- The part lets a person move a valve when power is off, by many quick turns.
- Datum: the plane where its hub meets a collar on the shaft. Distances run outward, away from the actuator.
- Shaft: 11.96 mm in diameter, ending at 22 mm. A 4 mm spring pin, 24 mm long, crosses it at 6 mm.
- Torque: 3 N m, with at most 60 N at the hand.
- A turning grip is screwed on at the edge, with an M8 thread 11 mm long. It points outward.
- The actuator's cover flange lies 17 mm behind the datum. Behind the part of the wheel that is held, a gloved hand needs 40 mm. The shaft can slide inward by 2.5 mm.
- Room: 180 mm across, and 60 mm deep without the grip.
- Damp plant rooms, knocks in handling; 1,500 a year.

At 3 N m and 60 N the grip needs at least 50 mm of radius; 71 mm brings the force down to 42 N and keeps the wheel to 161 mm across.

It is gravity die cast in A356 and powder coated. The rim is a full round, 19 mm thick, good to hold in a glove. Three oval spokes taper from 21 x 14 to 16 x 11 mm, and the die parts along them.

The spokes lean outward, so the rim's centre lies at 40 mm and its back at 30.5. That leaves 47.5 mm to the flange, or 45 with the shaft slid in.

The hub is 27 mm across and 29 mm long. Its 12 mm bore stops at 24 mm, so the shaft's end stays covered. Through the hollow pin, 3 N m shears each side with 250 N, about 33 MPa.

A boss on the rim is faced at 50 mm and tapped M8, 13 mm deep, for the grip.

The part in FreeCAD (millimetres):

```python
"""Handwheel."""

import math
import FreeCAD as App
import Part
from FreeCAD import Vector


def polar(r, angle, about=(0, 0)):
    return (about[0] + r * math.cos(math.radians(angle)), about[1] + r * math.sin(math.radians(angle)))


DIE_DRAFT = 2
STOCK = 1.5  # machining stock on castings
TAP_DRILL = {2: 1.6, 2.5: 2.05, 3: 2.5, 4: 3.3, 5: 4.2, 6: 5, 8: 6.8, 10: 8.5, 12: 10.2}
THIRDS = (0, 120, 240)
WHEEL_HUB_D = 27
WHEEL_HUB_L = 29
WHEEL_R = 71
WHEEL_RIM = 9.5
WHEEL_DISH = 40
SPOKE_ROOT_Z = 18
SPOKE_ROOT = (21, 14)
SPOKE_TIP = (16, 11)
WHEEL_BORE_L = 24
WHEEL_PIN = 4
WHEEL_PIN_Z = 6
GRIP_BOSS_D = 16
GRIP_Z = 50
GRIP_M = 8
GRIP_TAP = 13
WORM_BUSH = (12, 18, 8, 24, 3)
WORM_D = WORM_BUSH[0]


def drilled(d, depth, hole=None):
    """A blind hole that goes down from z = 0 and ends in the drill's point; with hole, a thread of diameter d over that core."""
    core = (hole or d) / 2
    low = depth + 3 * (d - 2 * core)
    line = [(0, 1), (0, -low - 0.6 * core), (core, -low), *([(core, -depth), (d / 2, -depth)] if hole else []), (d / 2, 1)]
    profile = Part.makePolygon([Vector(x, 0, z) for x, z in line + line[:1]])
    return Part.Face(profile).revolve(Vector(0, 0, 0), Vector(0, 0, 1), 360)


def tapped(d, depth):
    return drilled(d, depth, TAP_DRILL[d])


def drafted(r, base, end, draft=DIE_DRAFT, edge=0):
    """The disc of radius r at height base, narrowing to height end, with that end rounded."""
    height = abs(end - base)
    r_end = r - height * math.tan(math.radians(draft))
    if end > base:
        body = Part.makeCone(r, r_end, height, Vector(0, 0, base))
    else:
        body = Part.makeCone(r_end, r, height, Vector(0, 0, end))
    if edge:
        body = body.makeFillet(edge, [e for e in body.Edges if abs(e.CenterOfMass.z - end) < 1e-4])
    return body


def spoke_height(r):
    return SPOKE_ROOT_Z + (WHEEL_DISH - SPOKE_ROOT_Z) * (r - WHEEL_HUB_D / 2) / (WHEEL_R - WHEEL_RIM - WHEEL_HUB_D / 2)


def wheel_parting(r):
    """The height at which a spoke's edge crosses this radius."""
    return spoke_height(math.sqrt(r**2 - (SPOKE_ROOT[0] / 2) ** 2))


def handwheel_casting():
    parting = wheel_parting(WHEEL_HUB_D / 2)
    wheel = drafted(WHEEL_HUB_D / 2, parting, -STOCK)
    wheel = wheel.fuse(drafted(WHEEL_HUB_D / 2, parting, WHEEL_HUB_L, edge=3))
    for a in THIRDS:
        across = Vector(*polar(1, a + 90), 0)
        sections = []
        for r, z, (wide, thick) in ((6, spoke_height(6), SPOKE_ROOT), (WHEEL_R - 5, spoke_height(WHEEL_R - 5), SPOKE_TIP)):
            center = Vector(*polar(r, a), z)
            ellipse = Part.Ellipse(center + across * (wide / 2), center + Vector(0, 0, thick / 2), center)
            sections.append(Part.Wire([ellipse.toShape()]))
        wheel = wheel.fuse(Part.makeLoft(sections, True))
    wheel = wheel.fuse(Part.makeTorus(WHEEL_R, WHEEL_RIM, Vector(0, 0, WHEEL_DISH)))
    boss = Part.makeCone(GRIP_BOSS_D / 2 + 0.5, GRIP_BOSS_D / 2, GRIP_Z + STOCK - WHEEL_DISH, Vector(WHEEL_R, 0, WHEEL_DISH))
    return wheel.fuse(boss).removeSplitter()


size = 2 * (WHEEL_R + WHEEL_RIM) + 20
wheel = handwheel_casting()
wheel = wheel.common(Part.makeBox(size, size, GRIP_Z, Vector(-size / 2, -size / 2, 0)))
wheel = wheel.cut(Part.makeCylinder(WORM_D / 2, WHEEL_BORE_L))
wheel = wheel.cut(Part.makeCylinder(WHEEL_PIN / 2, WHEEL_HUB_D + 2, Vector(0, -(WHEEL_HUB_D + 2) / 2, WHEEL_PIN_Z), Vector(0, 1, 0)))
wheel = wheel.cut(tapped(GRIP_M, GRIP_TAP).translated(Vector(WHEEL_R, 0, GRIP_Z)))

result = wheel.removeSplitter()
Part.show(result)
```
